A mopping robot's water tank slides out for filling. Each time it returns, its outlet must connect by itself to a hose inside the robot. This part makes that connection. Measure along the outlet's axis from the rear face of the partition, forward positive, in mm.
- Partition: PC-ABS, 2.4 thick, with a plain hole of 7.
- Tank outlet: a rigid spigot of 4, from −1.65 to 4.55, the last 1 mm tapered to 3.2. It arrives from the rear. Behind it is a flange 7.6 across, whose face is at −1.65.
- Hose side: a rigid coupler with a spigot of 2.4, 4.5 long, pushed in from the front.
- A pump sucks water through; no air may leak in.
- Pushed and pulled by hand at every filling, without coming out of the partition.
- Annual quantity 50,000.

Two rigid spigots and a plain hole have to be sealed by one part, so it must be soft throughout. Silicone stays soft in water; it is pressed in a mould and stretched off its core.

A groove 2.0 wide sits in the 2.4 partition and so clamps it. The flange behind it, 9 across, takes the push when the tank arrives. The shoulder in front, 8.4 across, takes the pull when it leaves. From there the body tapers to 5.2, so it can be pressed through the 7 mm hole from the rear.

The bore for the tank's spigot is 3.5, half a millimetre under size, and seals over about 4 mm. Its mouth flares to 4.2 to catch the tapered tip. The flange ends at −1.4, just clear of the tank's flange.

Toward the front the bore narrows to 2.2 over 5 mm, which grips the 2.4 coupler tightly enough to need no clip.

The part in OpenSCAD (millimetres):

```openscad
// Water socket.

$fn = 96;

SPIGOT_D = 2.4;

module socket() {  // its z runs forward from the partition's rear face
    rotate_extrude()
        polygon([
            [1.75, -0.6], [2.1, -1.4], [4.5, -1.4], [4.5, 0],
            [3.55, 0], [3.55, 2], [4.2, 2], [2.6, 11],
            [SPIGOT_D / 2 - 0.1, 11], [SPIGOT_D / 2 - 0.1, 6], [1.75, 5]
        ]);
}

socket();
```
